- Insulating distance piece near the ends of a bank of resistor plates that are clamped on rods.
- Fills a gap of 36.1 mm along the rod, where one plate of the regular row is absent.
- Slides over an insulating tube 13 mm outside.
- On one face: a 2.5 mm resistor plate, held in an open fork 13.5 wide, whose two prongs are 5.25 wide. On the other: a mica washer 23 across. On the middle rod, such washers lie on both faces.
- Clamping: an M10 nut at 6 N m, about 3 kN.
- The plates may reach 790 °C for some minutes after a fault; winters fall to -40 °C.
- 28 per cabinet: 5,600 a year.

Heat rules out plastics, and the piece must insulate while it carries 3 kN. Steatite does both. It is dry pressed along the bore and fired, which suits a plain ring with one constant section.

The outside is 28 mm, so the ring reaches about 7 mm past the 13.5 mm fork on each side. That covers the full 5.25 mm width of both prongs, and the ring grips the plate well. The bore is 13.5 mm, 0.5 mm over the tube.

Pressure is low. On the 23 mm washer, 3000 N / 272 mm² = 11 MPa, and steatite is strong in compression.

One ring 36.1 mm long replaces two short ones and a packing plate. Both outer edges have a 0.6 mm chamfer, because a sharp ceramic edge chips in pressing and handling.

CAD program (build123d, mm):

```python
"""Long spacer."""

from build123d import *

GRID_T = 2.5
SPACER_L = 16.8
SPACER_D = 28
SPACER_CHAMFER = 0.6
GRID_PITCH = SPACER_L + GRID_T
LONG_SPACER_L = SPACER_L + GRID_PITCH
ROD_HOLE = 13.5
UP = (Align.CENTER, Align.CENTER, Align.MIN)
length = LONG_SPACER_L

with BuildPart() as bead:
    Cylinder(SPACER_D / 2, length, align=UP)
    chamfer(bead.edges().filter_by(GeomType.CIRCLE), SPACER_CHAMFER)
    Hole(ROD_HOLE / 2)

result = bead.part
```
